We need the target that a robot track's carriage shows to its position switches. The inductive M18 switches stand upright in one line along the bed. Their faces lie 135 mm below the carriage's underside, and they sense steel up to 8 mm away. At each end of travel a slow-down switch comes first and an overtravel switch 170 mm further on. The slow-down signal must not drop out before the overtravel switch has tripped.

Room, measured across the track from the switches' line: at the carriage's underside a guard's flange comes to 15 mm on the outboard side; lower down the guard's wall stands 25 mm inboard. An energy chain runs from 59 mm outboard, its top 79 mm below the carriage. The carriage's underside is free out to 160 mm. Speeds reach 1 m/s, with some oil mist. One per track, 60 a year.

Length comes first. The switches are 170 mm apart, so a 200 mm target still covers the slow-down switch for 30 mm after the overtravel switch has tripped. With less than 170 mm there would be a gap between the two signals.

The switches need steel, so one strip of 4.76 mm S235 is laser-cut and folded to a Z. Its lower flange hangs 131 mm below the carriage, which leaves 4 mm to the switch faces, half their range. That flange runs 18 mm inboard of the switches' line. Its flat part begins beyond the bend and covers the full 18 mm face.

The web hangs about 20 mm outboard, between guard and chain. The upper flange turns outward, because the guard's flange takes the space inboard, and lies well above the chain. It has two 9 mm holes, 100 mm apart, for M8 screws from below. Zinc plating protects the part and keeps the sensing face free of thick paint.

CAD program (OpenSCAD, mm):

```openscad
// Switch cam. x runs inboard from the middle of the web, 20 outboard of the switches' line; z runs up from the carriage's underside.

$fn = 96;
eps = 0.01;

MEDIUM = 4.76;
BEND = 6;
CLEAR_8 = 9;
MOUNT_Z = 450;
CAR_T = 30;
CAR_UNDER = MOUNT_Z - CAR_T;
CAM_Y = 1620;
CAM_L = 200;
CAM_WEB = -550;
CAM_TOE = -512;
CAM_HEEL = -612;
CAM_SCREW_X = -592;
CAM_SCREWS = 100;
SWITCH_FACE = 285;
SWITCH_GAP = 4;

function arc(centre, r, from, to, steps = $fn / 4) =
    [for (i = [0:steps])
        let (a = from + (to - from) * i / steps)
        centre + r * [cos(a), sin(a)]];

// The section of sheet t thick, bent down from the heel and out to the toe.
module bent_section(heel, toe, drop, t) {
    inner = BEND;
    outer = BEND + t;
    top_bend = [t / 2 - outer, -outer];
    bottom_bend = [outer - t / 2, drop + outer];

    polygon(concat(
        [[heel, 0]],
        arc(top_bend, outer, 90, 0),
        arc(bottom_bend, inner, 180, 270),
        [[toe, drop + t], [toe, drop]],
        arc(bottom_bend, outer, 270, 180),
        arc(top_bend, inner, 0, 90),
        [[heel, -t]]
    ));
}

CAM_FIXINGS = [for (side = [-1, 1]) [CAM_SCREW_X, CAM_Y + side * CAM_SCREWS / 2]];
CAM_DROP = SWITCH_FACE + SWITCH_GAP - CAR_UNDER;
CAM_HOLES = [for (p = CAM_FIXINGS) [p[0] - CAM_WEB, p[1] - CAM_Y]];

module cam() {
    difference() {
        rotate([90, 0, 0])
            linear_extrude(height = CAM_L, center = true)
                bent_section(CAM_HEEL - CAM_WEB, CAM_TOE - CAM_WEB, CAM_DROP, MEDIUM);

        for (p = CAM_HOLES)
            translate([p[0], p[1], -MEDIUM - eps])
                cylinder(h = MEDIUM + 2 * eps, d = CLEAR_8);
    }
}

cam();
```
